Wires run through the middle of a robot joint, inside a motor shaft that spins at 3,000 rpm. A fixed guard has to stand between the two.

- It is held at one end only, in a steel flange: bore 20.96 mm, 6.3 mm long, ending on a shoulder with an 18.2 mm opening. The shoulder is the datum.
- Spinning shaft: bore 23 mm, from 7.9 to 101.5 mm.
- Beyond it a rubber grommet in a circuit board begins at 103.2 mm.
- A 5 mm bundle and its small plugs are threaded through. At the board end the wires leave and twist by up to ±360°.
- No outside load; 0 to 50 °C.
- 9,000 a year, pressed in at a bench.

The guard must outlast the shaft's end and still stop short of the grommet. At 102.5 mm it does both, with 1 mm past the shaft and 0.7 mm to spare.

The outside is 21 mm, which leaves 1 mm all round inside the shaft and grips the flange by 0.04 mm on the diameter. The wall is 1.5 mm, so the bore is 18 mm and plugs pass easily. The tube carries nothing but itself, so light 6061 is enough. Drawn tube needs only a skim to size and parting off.

The mouth at the board is rounded by 0.5 mm, since the wires twist over it. The other mouth sits behind the flange's opening and just has its edge broken.

The part in build123d (millimetres):

```python
"""Large cable tube. The end on the flange's shoulder lies at z = -70.9, and z points toward the board."""

import math
from types import SimpleNamespace as Sizes
from build123d import *

SHOULDER_HEIGHT, UPPER_ARM, FOREARM = 162.5, 425, 392.2
SHOULDER_OFFSET, ELBOW_OFFSET = 137.8, 131.2
WRIST_1 = 126.7
WRIST_2 = 99.7
POSE = (32.5, 57.7, 82, 14, 150, 174)
SLIP = 0.02
TIGHT = 0.01
LARGE = Sizes(
    name="Large", r=58, wall=4, foot=-60.5, port_r=57.5, port=69.3, blend=5.5, rim=36, slope=22.5,
    top=73, crown=520, lean=4, corner=14, lid_floor=3, lid_screw=12,
    face=-68.5, gear_z=-58, ring_z=-47, brim_z=-27, plate_z=-24, seat_z=-20, web=13, bridge_w=116, bridge_z=-28,
    gear_size=25, gear_r=55, spline_r=42.5, pitch_r=32, teeth_h=14, roller=3.5, roller_z=-34.5, seal=4.5, cam_r=22.6, cam_z=-55, cam_h=9,
    screw=4, screws=12, gear_circle=51, gear_screw=35, output_circle=36.5, output_screw=12, output_seat=4.6, cbore=7.5,
    front=(30, 42, 7), rear=(35, 47, 7), front_z=-63, preload=(35.4, 41.6, 0.6, 1.6), hub_r=27,
    bore_ring=(48.2, 2.3, 1.5), shaft_ring=(33.9, 2.3, 1.5), tube_hub=3,
    bore=23, cam_d=32, collar_d=38, rotor_d=33, brake_d=30, encoder_d=28, tube=(18, 21),
    stator_r=42.5, gap_r=31.5, stack=18, stack_z=-12.5, winding=5.5, bare=2.2, cup_z=8, lead_angle=90,
    posts=(45, 135, 225, 315), post_r=49, rib=9, brake_post=15, o_ring=90,
    clip=(28.6, 1.5, 3.5, 5), spring=(30.3, 37.7, 0.7, 4.4, 2), washer_d=38, star=Sizes(tip=43, root=6.5, end=2, blend=5, t=2), pin_r=41.5, pin_angle=270,
    solenoid=Sizes(d=16, flats=13, nose=10, pitch=0.75, pin=5, core=8),
    deck_r=53, deck_hole=23, notch=9, pole_pairs=64, set_angle=180, head_angle=165, ring_tight=0.03,
    plugs={"port power": (34, 8), "port bus": (34, -5), "shaft power": (-35, 6), "shaft bus": (-34, -6), "motor": (0, 35), "brake": (19, -40),
           "wrist power": (-34, -17), "encoder": (-24, -6.5)},
    arch=28, bundle=5, rated=140, peak=150)
SMALL = Sizes(
    name="Small", r=38.5, wall=3.5, foot=-46, port_r=38.2, port=44.7, blend=6.5, rim=22, slope=25,
    top=55, crown=300, lean=0, corner=13, lid_floor=2, lid_screw=6,
    face=-55, gear_z=-47, ring_z=-40.5, brim_z=-26, plate_z=-23.5, seat_z=-20.5, web=9.5, bridge_w=30.8, bridge_z=-11,
    gear_size=14, gear_r=35, spline_r=25, pitch_r=17.8, teeth_h=9, roller=2.5, roller_z=-31.5, seal=3, cam_r=12.5, cam_z=-44.5, cam_h=6,
    screw=3, screws=8, gear_circle=32, gear_screw=25, output_circle=21.5, output_screw=10, output_seat=3.4, cbore=6,
    front=(15, 24, 5), rear=(17, 26, 5), front_z=-50.5, preload=(19.4, 23.6, 0.3, 1.1), hub_r=15.5,
    bore_ring=(26.8, 1.75, 1), shaft_ring=(16.4, 1.75, 1.2), tube_hub=1.5,
    bore=12, cam_d=17, collar_d=19.5, rotor_d=16, brake_d=15, encoder_d=14, tube=(9.5, 11),
    stator_r=25, gap_r=17.5, stack=14, stack_z=-15, winding=4, bare=1.6, cup_z=1.5, lead_angle=120,
    posts=(60, 180, 300), post_r=30.2, rib=7, brake_post=12, o_ring=54,
    clip=(14.3, 1, 2.2, 3.6), spring=(15.2, 22, 0.25, 3, 4), washer_d=22, star=Sizes(tip=26.4, root=5, end=2, blend=3, t=1.5), pin_r=25.3, pin_angle=240,
    solenoid=Sizes(d=11, flats=9, nose=6, pitch=0.5, pin=3, core=6),
    deck_r=34.1, deck_hole=13, notch=7, pole_pairs=32, set_angle=150, head_angle=202.5, ring_tight=0.025,
    plugs={"port power": (23.5, 10.5), "port bus": (23.5, -9.5), "shaft power": (-23, 6.5), "shaft bus": (-22.5, -4), "motor": (-1.5, 28), "brake": (3, -28.5),
           "encoder": (-13, -10.5)},
    arch=19, bundle=3, rated=14, peak=28)
DECK_T = 2
BOARD_POST = 8
LID_POST = 22
BOARD_T = 1.6
WASHER_T = 1
STAR_DROP = 2.5
ROOF = 1.5
RING_PLAY = 0.05
TUBE_LIP = 0.6
TRACK = Sizes(pole=1.28, apart=3.6, margin=2, gap=1.3, disc=2, high=6.2, setting=0.5, wall=4.5, screw=4, screw_z=2.4)  # the motor encoder's nonius ring, sized for an iC-MU
HEAD = Sizes(ring_t=2.5, ring_w=6, gap=0.4, w=7, foot=(4.2, 16.4, 1.2), screws=12, screw=5, way=3, bundle=2)  # the output encoder, on the gear's two rings
TUBE_GAP = 1.4  # from a cable tube's end to the board, room for the grommet
CLIP_REACH = 4.9
for j in (LARGE, SMALL):
    j.deck_z = j.cup_z + j.brake_post
    j.board_z = j.deck_z + DECK_T + BOARD_POST
    j.lid_seat = j.board_z + BOARD_T + LID_POST
    j.star_z = j.deck_z - STAR_DROP - j.star.t
    j.spring_z = j.star_z - 2 * WASHER_T - j.spring[3]
    j.clips_z = (j.spring_z - j.clip[1], j.star_z + j.star.t + 2 * WASHER_T)
    j.preload_z = j.front_z - j.preload[3]
    j.brim_r = j.spline_r + 3
    j.rear_z = j.seat_z - ROOF - j.rear[2]
    j.bore_ring_z, j.shaft_ring_z = j.rear_z - RING_PLAY - j.bore_ring[2], j.seat_z - ROOF + RING_PLAY
    j.tube_z, j.tube_top = j.face - j.tube_hub + TUBE_LIP, j.board_z - TUBE_GAP
    j.track_z = j.board_z - TRACK.gap
    j.hub_z = j.track_z - TRACK.high
    j.encoder_z = j.hub_z - TRACK.setting
    j.master_r = j.pole_pairs * TRACK.pole / math.pi
    j.track_r, j.reader_r = round(j.master_r + TRACK.margin), j.master_r - TRACK.apart / 2
    j.flats_z = j.star_z - 2 * WASHER_T - 1
    j.lead_z, j.lead_r = j.stack_z + j.stack + j.winding + 1.5, (j.gap_r + 1.3 + j.stator_r - j.bare) / 2
    j.notches, j.peg_r = (0, j.lead_angle, j.head_angle), j.deck_r - j.notch - 2.6
    j.wire_r, j.head_wire_r = (j.peg_r + CLIP_REACH + bundle / 2 for bundle in (j.bundle, HEAD.bundle))
    j.outlet_angle = j.lead_angle - math.degrees(math.acos(j.lead_r / j.wire_r))
    j.gear_thread = j.ring_z + j.gear_screw - j.seat_z + 1
TABLE = Pos(0, 0, 6)
PLATE = Sizes(side=220, t=20, centre=(-6, 20), screws=200, spot=11, sunk=1, corner=2, spare=((106, (45, 135, 225, 315)), (85, (45, 135))))
BASE = Sizes(r=74.5, foot=20, waist=57.7, h=SHOULDER_HEIGHT + LARGE.face, circle=66, floor=23, seat=14.5, cbore=14,
             root=8.5, root_at=67, flank=50, pin=8, pin_depth=9, slot=10, gland_z=15, gland_flat=64, gland_spot=26)
KEY = Sizes(d=3, long=6, z=2.5, proud=1, slot=3.04, deep=1.5, slot_l=4.4, corner=0.8)  # a pin in a slot clocks each fitting in its tube
FLEXURE = Sizes(z=-82, t=6, ledge=5, ring=23.5, hub=12.5, pilot=5, spoke=7, root=2.5, circle=27.3, hub_circle=9, dowel=3,
                gap=0.15, mouth=0.5, stop_hole=4.2, pin_sunk=0.5, seal_z=-90.5, seal_r=30.4, seal_w=2.6)  # the gap shuts before the spokes yield in tilt or thrust
PLATE.pin_hole, KEY.hole, FLEXURE.dowel_hole = (d - 2 * TIGHT for d in (BASE.pin, KEY.d, FLEXURE.dowel))
ALONG_PORT = Location(Plane((0, 0, 0), (0, 0, 1), (1, 0, 0)))
FLIP = Rot(180, 0, 0)


def port_frame(housing, x):
    """On a housing's port axis, with z pointing out of the port and x toward the lid."""
    return housing * Pos(x, 0, 0) * ALONG_PORT


FOOT = TABLE * Pos(0, 0, PLATE.t)
OUT_1 = FOOT * Pos(0, 0, SHOULDER_HEIGHT)
JOINT_1 = OUT_1 * Rot(0, 0, POSE[0] + 90)
OUT_2 = port_frame(JOINT_1, SHOULDER_OFFSET)
JOINT_2 = OUT_2 * Rot(0, 0, 90 - POSE[1])
JOINT_3 = JOINT_2 * Pos(UPPER_ARM, 0, 0) * Rot(0, 0, 180)
OUT_3 = JOINT_3 * Rot(0, 0, POSE[2])
ELBOW = OUT_3 * Pos(0, 0, -ELBOW_OFFSET) * Rot(0, 0, 180)
JOINT_4 = ELBOW * Pos(FOREARM, 0, 0) * Rot(0, 180, 0)
OUT_4 = JOINT_4 * Rot(0, 0, POSE[3])
JOINT_5 = OUT_4 * Pos(0, 0, -WRIST_1) * ALONG_PORT
OUT_5 = JOINT_5 * Rot(0, 0, POSE[4])
JOINT_6 = OUT_5 * Pos(0, 0, -WRIST_2) * ALONG_PORT
OUT_6 = JOINT_6 * Rot(0, 0, POSE[5])
LARGE.frames, LARGE.outputs = (JOINT_1, JOINT_2, JOINT_3), (OUT_1, OUT_2, OUT_3)
SMALL.frames, SMALL.outputs = (JOINT_4, JOINT_5, JOINT_6), (OUT_4, OUT_5, OUT_6)
for j in (LARGE, SMALL):
    j.solenoids = [frame * Rot(0, 0, j.pin_angle) * Pos(j.pin_r, 0, j.deck_z + DECK_T) for frame in j.frames]
    j.set_screw = port_frame(Rot(0, 0, j.set_angle) * Pos(0, 0, j.hub_z + TRACK.screw_z), j.encoder_d / 2 - SLIP + TRACK.screw)
    j.head = Rot(0, 0, j.head_angle) * Pos(j.gear_circle - 0.5, 0, j.ring_z) * FLIP
    j.head_screws = [j.head * Pos(0, side * HEAD.screws / 2, 0) for side in (1, -1)]


def section(points, plane=Plane.XZ):
    """Half section through (radius, height) corners; a third number chamfers a corner or, if negative, rounds it."""
    with BuildSketch(plane) as sketch:
        Polygon(*[point[:2] for point in points], align=None)
        for r, z, size in (point for point in points if len(point) == 3):
            corner = sketch.vertices().sort_by_distance((r, z, 0))[0]
            chamfer(corner, size) if size > 0 else fillet(corner, -size)
    return sketch.sketch


def cable_tube_profile(j):
    bore, outside = j.tube[0] / 2, j.tube[1] / 2
    return [(bore, j.tube_z, 0.1), (outside, j.tube_z, 0.2), (outside, j.tube_top, 0.2), (bore, j.tube_top, -0.5)]


points = cable_tube_profile(LARGE)

with BuildPart() as piece:
    revolve(section(points), Axis.Z)

result = piece.part
```
